About a dozen cables and hoses, up to 10 mm thick, cross beneath a clean-room cabinet from its load ports and robot to the electrical bay. They need a carrier under the frame.

- Five 50 mm cross members run front to back, with their undersides 110 mm above the floor when the machine stands on its feet, and 105 mm when it rolls on its castors. Their centres, from the leftmost, are at 0, 323.5, 733.5, 1,038.5 and 1,587 mm. The carrier hangs from these.
- Nothing may hang lower than 50 mm above the floor, as the machine rolls on castors.
- Lines come in and leave over the sides, between the members.
- The chamber's air blows down through the floor above and must get past.
- Lines must be tied down for transport.
- The frame is mild steel, painted when complete. 60 a year.

One folded sheet can be both tray and hangers. I take 1.5 mm DC01, laser cut and bent to a U 240 mm wide and 1,623 mm long, which lays a dozen lines side by side.

The sides rise the full 50 mm only at the five cross members, as tabs 36 mm wide that are welded to their undersides. Between the tabs the sides drop to lips of 18 mm. That keeps a 10 mm cable in and leaves a window 32 mm high to lead it over. The window corners have a 10 mm radius.

The bottom hangs 60 mm above the floor, and 55 mm when the machine rolls, which is 5 mm inside the limit. It has 55 slots of 90 × 10 mm, which let the air through and take cable ties anywhere along the run.

CAD program (CadQuery, mm):

```python
"""Cable trough. x = 0 lies 528.5 to the right of the leftmost cross member's centre, y = 0 on the trough's middle and z = 0 on its underside, 50 below the members."""

import cadquery as cq

LEFT = -555
RIGHT = 1085
TOP = 1922
MIDDLE = (LEFT + RIGHT) / 2
SHEET = 1.5
TUBE = 50
FRAME_X = (LEFT + SHEET, RIGHT - SHEET)
FRAME_Z = (110, TOP - SHEET)
LEFT_POST, MID_POST, RIGHT_POST = FRAME_X[0] + TUBE / 2, 510, FRAME_X[1] - TUBE / 2
SEAT = (360, 400, 20)
SEAT_RAIL = (SEAT[0] + TUBE) / 2
TROUGH_W, TROUGH_LIP, TROUGH_HANGER, TROUGH_AT = 240, 18, 36, (0, 405, 60)  # carries the cables under the floor
TROUGH_RAILS = {1: LEFT_POST, 7: -SEAT_RAIL, 8: SEAT_RAIL, 9: MID_POST, 4: RIGHT_POST}  # the cross rails from which it hangs


def tray(length, width, height, r):
    """A block that stands on z = 0, with its two long bottom edges rounded."""
    return (
        cq.Workplane("XY")
        .box(length, width, height, centered=(True, True, False))
        .edges("|X and <Z")
        .fillet(r)
    )


high, xs, half = FRAME_Z[0] - TROUGH_AT[2], list(TROUGH_RAILS.values()), TROUGH_HANGER / 2
length = xs[-1] - xs[0] + TROUGH_HANGER

trough = (
    tray(length, TROUGH_W, high, 2 * SHEET)
    .cut(tray(length, TROUGH_W - 2 * SHEET, high, SHEET).translate((0, 0, SHEET)))
    .translate(((xs[0] + xs[-1]) / 2, 0, 0))
)

for left, right in zip(xs, xs[1:]):
    window = (
        cq.Workplane("XY", origin=((left + right) / 2, 0, TROUGH_LIP))
        .box(right - left - TROUGH_HANGER, 2 * TROUGH_W, 2 * high, centered=(True, True, False))
        .edges("|Y and <Z")
        .fillet(10)
    )
    trough = trough.cut(window)

slots = (
    cq.Workplane("XY", origin=(MIDDLE, 0, 0))
    .rarray(140, 42, 11, 5)
    .slot2D(90, 10)
    .extrude(5, both=True)
)
trough = trough.cut(slots)  # for air and cable ties

result = trough
```
